Behind a spinning wafer rotor, this ring closes the annular gap between a bowl's cylindrical wall and the central boss that carries the shaft seal, and passes part of the bowl's weight to that boss. With the rear edge of the wall as datum, the wall is 246 mm inside and 252 mm outside, and the boss has a lip 166 mm across and 4 mm thick, whose front face lies 10 mm further back; the ring must join both without leaks. Deionised water and nitrogen at up to 82 °C touch its front, no crevice may hold water or particles, the axis falls 10° rearward, and the drain opening in the wall ends 8 mm before the datum; the bowls need 300 rings a year.

A flat disc would meet the wall in a sharp corner, with the weld in it, where polishing is hardest and water stays. I turn the rim forward instead, so both joints become butt welds on plain edges.

The ring is 4 mm 316L sheet, spun over a mandrel, trimmed and electropolished. At 300 a year a mandrel is enough, and press tools are not needed. The inside corner has a radius of 8, which with 2 of straight rim fills the 10 between wall and boss. The rim is 246 inside, flush with the wall, and stands 1 proud outside, where it does no harm. The sheet is as thick as the boss's lip, so both faces meet flush there, and the hole is 166.2 for a gap of 0.1 all round.

One weakness remains: the corner lies behind the drain opening and lower, so water up to about 2 deep can stay there until spin and warm gas remove it.

The part in build123d (millimetres):

```python
"""Bowl back."""

from build123d import *

BOWL_BORE = 246
BACK_T, BACK_DEPTH, BACK_COVE = 4, 10, 8
BOSS_LIP_D = 166


def outline(points):
    """A face through corners (x, y) or (x, y, radius)."""
    face = Face(Wire.make_polygon([p[:2] for p in points]))
    for x, y, *radius in points:
        if radius:
            face = face.fillet_2d(radius[0], [face.vertices().sort_by_distance((x, y, 0))[0]])
    return face


def turned(profile, mode=Mode.ADD):
    """A profile (radius, z), revolved about z."""
    revolve(Plane.XZ * outline(profile), Axis.Z, mode=mode)


hole, rim, outside = BOSS_LIP_D / 2 + 0.1, BOWL_BORE / 2 + BACK_T, -BACK_DEPTH - BACK_T
with BuildPart() as p:
    turned([(BOWL_BORE / 2, 0), (rim, 0), (rim, outside, BACK_COVE + BACK_T), (hole, outside), (hole, -BACK_DEPTH), (BOWL_BORE / 2, -BACK_DEPTH, BACK_COVE)])

result = p.part
```
